- Dirt bin of a robot vacuum: half a litre, 0.2 kg, lifted out upward by its lid's front edge. The owner should see how full it is.
- Datum: centre line x = 0, y = 0 at 0.9 behind the wheel axle (forward positive), floor z = 0.
- Space: x = ±76.5, y = -36 to 83, z = 17.6 to 83. The battery's housing fills it below z = 40, ahead of y = 21. The space is a well in the top cover, whose 2.2 mm wall also runs between the bin and that housing.
- Inlet: a foam seal round an 80 × 11 port. Its face against the bin leans back by 15° toward its foot, through y = 78.7, z = 54.7. The port's centre meets the bin at z = 55.4.
- Filter, from behind: plate 144 × 63 with its back at y = -35.4, gasket to y = -31.3; box 105 × 51, reaching y = -16.4, centred on z = 50, the upper corner at positive x cut by 8. Its snap arms, 18 wide at x = ±56.2, catch on faces at y = -22.4. Fingers must get behind the plate's ends.
- A lid closes the top at z = 83.
- 100,000 a year.

Seeing the dirt calls for a clear plastic, and being dropped for a tough one: PC, moulded with 2.2 mm walls.

The body is stepped to use the room behind the battery. It reaches down to z = 17.6 at the rear and to 42.6 ahead. It holds about 0.65 litres beside the filter.

Lifted by its front edge, the bin swings as it rises, and upright walls would wedge. So the front leans back by 15° below z = 69, parallel to the seal, and the step leans by 40°. Both move away from their neighbours at once.

The filter's window is 114 × 52, large enough to empty the bin through. Its corner is cut by 12, so the keyed box enters one way up only. Two ribs stand on the floor inside and give the snap arms their faces. The rear corners are cut off at 45°, which makes room for fingertips behind the filter's plate. One slide in the mould forms the inlet, another the flat back.

The model, in FreeCAD:

```python
"""Bin."""

from math import cos, radians, sin, sqrt, tan
import FreeCAD as App
import Part
from FreeCAD import Vector

WALL = 3
THIN_WALL = 2.2
DRAFT, RIB_DRAFT = 1.0, 0.6
SIDES = (1, -1)  # right, left
DECK = 86
BIN_HALF, BIN_REAR, BIN_FRONT, BIN_STEP_Y, BIN_CORNER = 76, -36.5, 82.5, 19.2, 64
BIN_KNEE, FRONT_LEAN, STEP_LEAN = 69, 15, 40  # its front and its step lean back, so that it swings up by the lid's front edge without wedging
BIN_TOP = DECK - WALL
BIN_FLOOR = 17.6
BIN_SHELF = 42.6
PORT = (80, 11)
INLET_Z = 54.7
SEAL_THICK = 4
SQUEEZE = 0.3
GASKET_THICK = 3
FILTER_Y = -35.4
FILTER_Z = 50
FILTER_WINDOW = (114, 52)
FILTER_WALL = 2
WINDOW_KEY = 12
CATCH_X, CATCH_DEPTH, CATCH_WIDTH = 56.3, 13, 18  # the filter's two snap arms
BIN_BACK = FILTER_Y + FILTER_WALL + GASKET_THICK * (1 - SQUEEZE)

ORIGIN, X_AXIS, Z_AXIS = Vector(0, 0, 0), Vector(1, 0, 0), Vector(0, 0, 1)


def block(x0, x1, y0, y1, z0, z1, low=0, high=0):
    """A box whose four sides are drawn in by low at z0 and by high at z1."""
    wedge = Part.makeWedge(x0 + low, z0, -y1 + low, -y1 + high, x0 + high,
                           x1 - low, z1, -y0 - low, -y0 - high, x1 - high)
    return wedge.rotated(ORIGIN, X_AXIS, 90)


def round_corner(body, x, y, z0, z1, r0, r1, turn):
    """Rounds a drafted corner about the upright axis at (x, y), from radius r0 at z0 to r1 at z1."""
    axis = Vector(x, y, z0)
    corner = Part.makeBox(10, 10, z1 - z0, axis).rotated(axis, Z_AXIS, turn)
    cone = Part.makeCone(r0, r1, z1 - z0, axis, Z_AXIS, 90).rotated(axis, Z_AXIS, turn)
    return body.cut(corner).fuse(cone).removeSplitter()


def beyond(x, y, turn, z0, z1, low, high):
    """All beyond a drafted plane at (x, y) that faces turn, moved out by low at z0 and by high at z1."""
    points = [Vector(low, -40, z0), Vector(40, -40, z0), Vector(40, -40, z1), Vector(high, -40, z1)]
    solid = Part.Face(Part.makePolygon(points + points[:1])).extrude(Vector(0, 80, 0))
    return solid.rotated(ORIGIN, Z_AXIS, turn).translated(Vector(x, y, 0))


def leaning(y, z, lean, grow, *levels):
    """Points (y, z) at these levels on a face that leans back below (y, z), grown forward."""
    return [(y + grow / cos(radians(lean)) - (z - level) * tan(radians(lean)), level) for level in levels]


def bin_form(grow=0, floor=0):
    """The bin's stepped body, grown sideways and downward."""
    shelf = BIN_SHELF - floor
    bottom = BIN_FLOOR - floor
    inset = (BIN_TOP - bottom) * tan(radians(DRAFT))
    radius = 6 + grow
    body = block(-BIN_HALF - grow, BIN_HALF + grow, BIN_REAR - grow, BIN_FRONT + grow, bottom, BIN_TOP, inset)
    # only the front corners are rounded, the rear ones are cut away
    for side, turn in zip(SIDES, (0, 90)):
        body = round_corner(body, side * (BIN_HALF - 6), BIN_FRONT - 6, bottom, BIN_TOP, radius - inset, radius, turn)
    corners = (leaning(BIN_STEP_Y, BIN_SHELF, STEP_LEAN, grow, 0, shelf)
               + leaning(BIN_FRONT, BIN_KNEE, FRONT_LEAN, grow, shelf, DECK)
               + [(100, DECK), (100, 0)])
    points = [Vector(-90, y, z) for y, z in corners]
    ahead = Part.Face(Part.makePolygon(points + points[:1])).extrude(Vector(180, 0, 0))
    return body.cut(ahead)


def finger_rooms(grow=0):
    """The bin's rear corners are cut away, so that fingers get behind the ends of the filter's plate."""
    x = BIN_CORNER - grow * sqrt(2)
    spread = BIN_TOP * tan(radians(DRAFT))
    return [beyond(side * x, BIN_BACK, turn, 0, BIN_TOP, -spread, 0) for side, turn in zip(SIDES, (-45, -135))]


def ports():
    """The bin's inlet, and the window for the filter, through which it is emptied."""
    inlet_z = INLET_Z + SEAL_THICK * (1 - SQUEEZE) * sin(radians(FRONT_LEAN))
    width, height = PORT
    depth = 9.5
    inlet = Part.makeBox(width, depth, height, Vector(-width / 2, BIN_FRONT + 1 - depth, inlet_z - height / 2))
    inlet = inlet.makeFillet(2, [e for e in inlet.Edges if abs(e.Length - depth) < 0.01])

    # the window is drawn lying down, then stood up to face the rear
    x, y = FILTER_WINDOW[0] / 2, FILTER_WINDOW[1] / 2
    z0, z1, r = -BIN_BACK - 3, -BIN_BACK + 1, 2
    spread = (z1 - z0) * tan(radians(DRAFT))
    window = block(-x, x, -y, y, z0, z1, 0, -spread)
    for cx, cy, turn in ((r - x, r - y, 180), (x - r, r - y, 270), (r - x, y - r, 90)):
        window = round_corner(window, cx, cy, z0, z1, r, r + spread, turn)
    window = window.cut(beyond(x, y - WINDOW_KEY, 45, z0, z1, 0, spread))
    window = window.rotated(ORIGIN, X_AXIS, 90).translated(Vector(0, 0, FILTER_Z))
    return [inlet, window]


def make_bin():
    """It holds 0.65 litres."""
    catch, low = FILTER_Y + CATCH_DEPTH, FILTER_Z - CATCH_WIDTH / 2
    part = bin_form().cut(block(-90, 90, BIN_REAR - 9, BIN_BACK, 0, BIN_TOP))

    behind = block(-90, 90, BIN_REAR - 9, BIN_BACK + THIN_WALL - 0.3, 0, BIN_TOP, -BIN_TOP * tan(radians(RIB_DRAFT)))
    room = bin_form(-THIN_WALL, -THIN_WALL).cut(behind)
    for corner in finger_rooms(THIN_WALL):
        room = room.cut(corner)
    part = part.cut(room)

    foot, head = BIN_FLOOR + THIN_WALL - 0.1, low + CATCH_WIDTH + 3
    slope = tan(radians(RIB_DRAFT))
    for side in SIDES:
        x0, x1 = sorted((side * CATCH_X, side * (BIN_HALF - 1.6)))
        part = part.fuse(block(x0, x1, catch - 2, catch, foot, head, (foot - low) * slope, (head - low) * slope))
    part = part.removeSplitter()

    for solid in finger_rooms() + ports():
        part = part.cut(solid)
    return part.removeSplitter()


result = make_bin()
Part.show(result)
```
